- One half of a clamshell that scoops samples off the grass; two a year, facing each other.
- Datum: the front edge of the sheet floor at its underside, x back from that edge and y up.
- It hangs between two frame plates, 328 mm apart, on 6 mm threads of hinge screws at (112, 154). A link on each side pulls or pushes at (102, 112), on an M4 thread, with up to 210 N.
- A rubber lip, 24 mm wide, is held under the front edge by 3 mm rivets and stands out 4 mm in front of it.
- The sample weighs up to 1 kg, is 100 mm wide and 200 mm tall, and rests on both jaws' floors. The lip presses with about 60 N.
- Soil and grass should fall out. Every gram hangs at the end of a lift.
- Wet, gritty, and often pushed into the ground.

A bucket would bring home soil along with the sample, so the jaw is a lattice. Bars 3.5 mm wide leave openings that pass grit and hold a 100 mm object, and they save weight at the end of the lift.

It is one blank of 2 mm 5052-H32, a sheet that folds without cracking, cut by laser. The back is folded up first and then the two sides, each with a 2 mm inside radius. Back and sides do not touch at the corners, so nothing needs welding.

Folded, it is 325.6 mm wide, which leaves 1.2 mm to each frame plate. The floor is 130 mm deep and the back 60 mm high. Solid borders frame the lattice, and five rivets hold the rubber along the front.

The price is a jaw that twists easily, so both links must move together.

The part in CadQuery (millimetres):

```python
"""Jaw. In the solid z is up, which the brief calls y, and y runs across from the middle."""

import cadquery as cq

FRAME_Y = 164
JAW_T = 2
JAW_BEND = 2
JAW_FLOOR = 130
JAW_BACK = 60
JAW_W = 2 * (FRAME_Y - 1.2)
JAW_HINGE, JAW_PIN, JAW_NECK, JAW_TOE, JAW_EYE = (112, 154), (102, 112), (90, 102), 12, 12
LATTICE_BAR, LATTICE_PITCH, LATTICE_BORDER = 3.5, 20, 10
LIP_W = 24
LIP_RIVETS = [(10, y) for y in (-140, -70, 0, 70, 140)]

JAW_EDGE = JAW_T + JAW_BEND  # what a bend takes from the outside of each leg
JAW_SIDE_L, JAW_BACK_W = JAW_FLOOR - JAW_EDGE - JAW_T, JAW_W - 2 * (JAW_EDGE + JAW_T)


def lattice(corners, angles, pitch):
    """The openings that two sets of bars leave in a region."""
    openings = cq.Workplane("XY").polyline(corners).close().extrude(JAW_T)
    for angle in angles:
        bars = (
            cq.Workplane("XY")
            .transformed(rotate=(0, 0, angle))
            .rarray(1, pitch, 1, 15)
            .rect(2 * JAW_W, LATTICE_BAR)
            .extrude(JAW_T)
        )
        openings = openings.cut(bars)
    return openings.solids().filter(lambda o: o.Volume() > 40 * JAW_T)


def jaw_side():
    """A side of the jaw: x from the sheet floor's front edge to the knee, y up from the floor's underside."""
    (hx, hy), b, eye = JAW_HINGE, LATTICE_BORDER, JAW_EYE
    region = [(b + 2, b + 2), (JAW_SIDE_L - 6, b + 2), (JAW_SIDE_L - 6, JAW_NECK[1] - 6), (JAW_NECK[0] + 4, JAW_NECK[1] - 6), (b + 2, b + 4)]
    top = hy + eye
    side = (
        cq.Workplane("XY")
        .polyline([(0, JAW_EDGE), (JAW_SIDE_L, JAW_EDGE), (JAW_SIDE_L, top), (hx - eye + 2, top), JAW_NECK, (0, JAW_TOE)])
        .close()
        .extrude(JAW_T)
    )
    for x, y, r in ((JAW_SIDE_L, top, eye - 1), (hx - eye + 2, top, eye - 2), (*JAW_NECK, 10)):
        side = side.edges(cq.selectors.NearestToPointSelector((x, y, JAW_T / 2))).fillet(r)
    return (
        side.cut(lattice(region, (0, 48), LATTICE_PITCH))
        .moveTo(hx + 1, hy - 28).slot2D(32, 7, 90)
        .moveTo(*JAW_HINGE).circle(6.2 / 2)
        .moveTo(*JAW_PIN).circle(4.2 / 2)
        .cutBlind(JAW_T)
    )


def jaw_floor():
    x, y, b = JAW_FLOOR - JAW_EDGE, JAW_W / 2 - JAW_EDGE, LATTICE_BORDER
    region = [(LIP_W, b - y), (x - b, b - y), (x - b, y - b), (LIP_W, y - b)]
    return (
        cq.Workplane("XY")
        .polyline([(0, -y), (JAW_SIDE_L, -y), (JAW_SIDE_L, -JAW_BACK_W / 2), (x, -JAW_BACK_W / 2), (x, JAW_BACK_W / 2), (JAW_SIDE_L, JAW_BACK_W / 2), (JAW_SIDE_L, y), (0, y)])
        .close()
        .extrude(JAW_T)
        .cut(lattice(region, (45, -45), LATTICE_PITCH + 6))
        .pushPoints(LIP_RIVETS)
        .circle(3.1 / 2)
        .cutBlind(JAW_T)
    )


# one side stood upright, with the bend that joins it to the floor
side_bend = (
    cq.Workplane("XZ", origin=(0, JAW_W / 2 - JAW_EDGE, 0))
    .rect(JAW_SIDE_L, JAW_T, centered=False)
    .revolve(90, (0, JAW_EDGE), (1, JAW_EDGE))
)
side = (
    jaw_side()
    .rotate((0, 0, 0), (1, 0, 0), 90)
    .translate((0, JAW_W / 2, 0))
    .union(side_bend)
)

# the back and its bend
knee = JAW_FLOOR - JAW_EDGE
back_bend = (
    cq.Workplane("YZ", origin=(knee, 0, 0))
    .moveTo(0, JAW_T / 2)
    .rect(JAW_BACK_W, JAW_T)
    .revolve(90, (0, JAW_EDGE), (-1, JAW_EDGE))
)
back = (
    cq.Workplane("XY")
    .box(JAW_T, JAW_BACK_W, JAW_BACK - JAW_EDGE, centered=(False, True, False))
    .translate((JAW_FLOOR - JAW_T, 0, JAW_EDGE))
)

result = (
    jaw_floor()
    .union(side)
    .union(side.mirror("XZ"))
    .union(back_bend)
    .union(back)
)
```
